- Seat for the travel gearmotor of a slow, mains-powered farm machine; 300 a year.
- Datum: the middle of the motor's four M10 foot screws, at ±83 mm lengthwise and ±40 mm across. The feet are 10 mm thick and slotted lengthwise to tension a chain.
- Outboard, a frame rail's inner face stands at 110 mm.
- A 60 mm box member crosses below, from 128 to 68 mm behind the datum.
- An upright 12 mm plate runs forward from that member, 32 to 44 mm inboard.
- The tops of member and upright lie level with the rail's underside.
- The motor weighs 29 kg. Its chain pulls 4.6 kN, forward and 72° down when driving ahead or 41° down in reverse, in a plane 85 mm inboard; the shaft is 83 mm above the feet's underside.
- The chain's near side is 78 mm inboard and must stay clear.

Driving ahead, the chain's pull is mostly downward, 4.4 kN, so the plate should lie directly on the steel below it. It rests on the box member and the upright and butts against the rail, and is welded to all three.

Three of the four foot screws come down over the member or the upright, where no nut can be reached. The holes are therefore tapped M10. That sets the thickness at 10 mm, one screw diameter of thread, of which the screws use 8 mm, in S235 that welds easily to the frame.

The blank is a laser-cut rectangle, 220 × 168 mm. It ends 58 mm inboard: 18 mm past the screw centres, 14 mm past the upright and 20 mm short of the chain. Lengthwise it runs 27 mm past the screws. The holes are drilled and tapped after cutting.

The part in CadQuery (millimetres):

```python
"""Drive plate."""

import cadquery as cq

RAIL_Y = 340
DRIVE_Y = -210
DRIVE_FEET = [(x, y) for x in (-83, 83) for y in (-40, 40)]

y0 = -RAIL_Y + 20 - DRIVE_Y

plate = (
    cq.Workplane("XY", origin=(-110, y0, 0))
    .box(220, 58 - y0, 10, centered=False)
    .edges("|Z")
    .fillet(4)
    .faces(">Z")
    .workplane(origin=(0, 0, 0))
    .pushPoints(DRIVE_FEET)
    .hole(10)
)

result = plate
```
